We need the rail for a welding carriage that weighs 13.6 kg with its torch and runs on flat and upright plate. Heights are from the rail's foot, lengths from one end.

Four 33 mm wheels grip it from both sides, with axes 32.5 mm from its middle. Each has a vee 5.5 mm deep, 11.9 mm wide at the rim and 4.2 mm at the bottom, with flanks at 35 degrees to the wheel's middle plane. The vees are centred at height 14.65.

Two racks, 10 mm square and 923.6 mm long, lie end to end on top with their tooth tips at 37.3. Each has seven M3 screws, the first 19.2 mm from its end, then every 142.9 mm.

Three supports, 28 mm wide on top, stand at 148.6, 923.6 and 1,698.6. Each sends up two M6 screws, 17 mm either side of its centre.

Sag must stay under 0.5 mm. One person carries it. 300 a year.

The section is the same all along, and 300 rails make 554 m a year, so an extrusion die pays. The rail is then sawn to 1,847.3 mm, drilled and tapped. 6063 keeps it to about 3.1 kg.

The side ribs have the wheels' 35 degree flanks and end 21 mm from the middle, 5 mm thick. The vee's bottom lies at 21.5 mm, so the flanks carry and the tip stays free.

A groove 10.2 mm wide and 2 mm deep keeps both racks in line. Under it the roof is 5.8 mm thick for the M3 threads, and the floor is 7 mm for the M6 threads. The hollow between them, 22 by 14.5 mm, saves weight.

The second moment of area is about 50,000 mm⁴. With 133 N in the middle of a 775 mm span, the sag is 133 × 775³ / (48 × 70,000 × 50,000) = 0.4 mm.

The model, in CadQuery:

```python
"""Rail."""

import math
import cadquery as cq

BRIDGE_STEP = 775
BRIDGE_SCREW_Y = 17
RAIL_W, RAIL_H, RAIL_BODY = 42, 29.3, 28
RIB_TIP, RIB_ANGLE = 5, 35
RAIL_ROOM = (22, 7, 21.5)  # width, floor and roof of the hollow
RACK_MODULE, RACK_TEETH, RACK_SIDE, RACK_SUNK = 1.75, 168, 10, 2
RACK_PITCH = math.pi * RACK_MODULE
RACK_L = RACK_TEETH * RACK_PITCH
RAIL_L = 2 * RACK_L  # two racks, butted in the middle of a tooth
RACK_HOLES = [(gap + 0.5) * RACK_PITCH for gap in range(3, RACK_TEETH, 26)]
RACK_SCREWS = [start + y for start in (0, RACK_L) for y in RACK_HOLES]
BRIDGES = [RAIL_L / 2 + k * BRIDGE_STEP for k in (-1, 0, 1)]


def tan(degrees):
    return math.tan(math.radians(degrees))


def rib_half(x):
    """Half the height of the rail's rib at x from its middle."""
    return RIB_TIP / 2 + (RAIL_W / 2 - x) * tan(RIB_ANGLE)


wall, middle = RAIL_BODY / 2, RAIL_H / 2
side = [
    (wall, 0),
    (wall, middle - rib_half(wall)),
    (RAIL_W / 2, middle - RIB_TIP / 2),
    (RAIL_W / 2, middle + RIB_TIP / 2),
    (wall, middle + rib_half(wall)),
    (wall, RAIL_H),
    (RACK_SIDE / 2 + 0.1, RAIL_H),
    (RACK_SIDE / 2 + 0.1, RAIL_H - RACK_SUNK),
]
width, floor, roof = RAIL_ROOM

room = (
    cq.Workplane("XZ")
    .center(0, (floor + roof) / 2)
    .rect(width, roof - floor)
    .extrude(-RAIL_L)
    .edges("|Y")
    .fillet(2)
)

rail = (
    cq.Workplane("XZ")
    .polyline(side + [(-x, z) for x, z in reversed(side)])
    .close()
    .extrude(-RAIL_L)
    .edges("|Y")
    .edges("<Z or >Z")
    .edges("<X or >X")
    .fillet(1)
    .cut(room)
)

rack_screws = (
    cq.Workplane("XY", origin=(0, 0, RAIL_H - RACK_SUNK))
    .pushPoints([(0, y) for y in RACK_SCREWS])
    .circle(3 / 2)
    .extrude(-RAIL_H / 2)
)
bridge_screws = (
    cq.Workplane("XY")
    .pushPoints([(0, y + side * BRIDGE_SCREW_Y) for y in BRIDGES for side in (-1, 1)])
    .circle(6 / 2)
    .extrude(RAIL_H / 2)
)

result = rail.cut(rack_screws).cut(bridge_screws)
```
